The waist motor is wider than the cast boss that it stands on. Please design the piece between them.

Datum is the boss's top face. The boss is about 124 mm across and ends in a round pilot, 115.96 mm in diameter and 4 mm high. It has a 66 mm bore and eight M8 threads on a 92 mm circle.

The motor's face must lie 16 mm above the datum. The motor has a flange 180 mm square, a spigot 114.3 mm across and 4 mm long, and four holes for M12 on a 200 mm circle, each midway between two of the M8 threads. Its pinion, 60 mm across, must lift out with it. The pinion meshes with 0.15 mm of backlash, so the motor has to be well centred.

The motor weighs 36 kg, stands upright, and can react 50 N m. Grease must stay below; the motor has a shaft seal, and an O-ring in its flange round the spigot. 200 a year.

The motor's screws lie on a radius of 100 mm, well outside the boss's 62 mm, so a plate has to overhang it. I cut a 180 mm square from 20 mm S235 by laser, mill its top down to 18 mm, so that the motor and its O-ring sit on a flat face, and mill the two fits into it.

Underneath, a socket of 116 mm, 2 mm deep, goes over the boss's pilot. On top, a recess of 114.34 mm, 4.5 mm deep, takes the motor's spigot. Each fit has 0.04 mm of play, so the motor can shift by 0.04 mm at most, which takes 0.04 × 2 tan 20° = 0.03 mm of the backlash.

The eight M8 screws lie under the spigot and must not stand up, so they are countersunk into the 11.5 mm web. Four M12 threads go through the full 18 mm. A groove in the socket's floor holds an O-ring against the grease, and the 66 mm bore lets the pinion out.

The model, in OpenSCAD:

```openscad
/* Motor adapter. z = 0 is its underside, 2 mm below the boss's top face; ADAPTER_Z and J1_MOTOR_Z are heights in the robot. */

$fn = 192;

PLAY = 0.04;
EDGE = 0.5;  // lead-in chamfer
CLEARANCE_M8 = 9;
SUNK_HEAD = 2.24;  // ISO 10642, in diameters
eps = 1;

// An AC servo motor
BIG_FRAME = 180;
BIG_SPIGOT = 114.3;
BIG_PCD = 200;
BIG_SCREW = 12;

MOTOR_SPIGOT = 4;
J1_MOTOR_Z = 395;
ADAPTER_Z = 377;
ADAPTER_PILOT = 116;
ADAPTER_SCREWS_PCD = 92;
PINION_BORE = 66;
ADAPTER_THICKNESS = J1_MOTOR_Z - ADAPTER_Z;
ADAPTER_SOCKET_DEPTH = 2;
ADAPTER_GROOVE_BORE = 106;
ADAPTER_GROOVE_CORD = 2;
ADAPTER_MOTOR_PILOT_DEPTH = MOTOR_SPIGOT + 0.5;
ADAPTER_FLOOR_Z = ADAPTER_THICKNESS - ADAPTER_MOTOR_PILOT_DEPTH;
ADAPTER_BORE_DEPTH = 11.5;


module ring(pcd, count, start = 0)
    for (k = [0 : count - 1])
        rotate(start + k * 360 / count)
            translate([pcd / 2, 0, 0])
                children();

// The cutters have their mouth at z = 0 and go down.

module tapped(d, depth)
    translate([0, 0, -depth - eps])
        cylinder(d = d, h = depth + 2 * eps);

module countersunk(m, clearance, depth) {
    r = clearance / 2;
    head = SUNK_HEAD * m / 2;
    rotate_extrude()
        polygon([
            [0, eps], [head, eps], [head, 0], [r, r - head],
            [r, -depth - eps], [0, -depth - eps]
        ]);
}

module bored(d, depth, through = false) {
    r = d / 2;
    end = depth + (through ? eps : 0);
    rotate_extrude()
        polygon([
            [0, eps], [r + EDGE, eps], [r + EDGE, 0], [r, -EDGE],
            [r, -end], [0, -end]
        ]);
}

// A face groove that squeezes its O-ring by a quarter.
module grooved(bore, cord) {
    depth = 0.75 * cord;
    width = cord + 1;
    rotate_extrude()
        translate([(bore + cord - width) / 2, -depth])
            square([width, depth + eps]);
}

module flange(frame, thickness) {
    r = frame / 7.5;
    linear_extrude(thickness)
        offset(r = r)
            square(frame - 2 * r, center = true);
}


difference() {
    flange(BIG_FRAME, ADAPTER_THICKNESS);

    // Underside: socket and O-ring groove
    mirror([0, 0, 1]) {
        bored(ADAPTER_PILOT, ADAPTER_SOCKET_DEPTH);
        translate([0, 0, -ADAPTER_SOCKET_DEPTH])
            grooved(ADAPTER_GROOVE_BORE, ADAPTER_GROOVE_CORD);
    }

    // Motor side: pilot, pinion bore and screws
    translate([0, 0, ADAPTER_THICKNESS])
        bored(BIG_SPIGOT + PLAY, ADAPTER_MOTOR_PILOT_DEPTH);
    translate([0, 0, ADAPTER_FLOOR_Z]) {
        bored(PINION_BORE, ADAPTER_BORE_DEPTH, through = true);
        ring(ADAPTER_SCREWS_PCD, 8, 22.5)
            countersunk(8, CLEARANCE_M8, ADAPTER_BORE_DEPTH);
    }
    translate([0, 0, ADAPTER_THICKNESS])
        ring(BIG_PCD, 4, 45)
            tapped(BIG_SCREW, ADAPTER_THICKNESS);
}
```
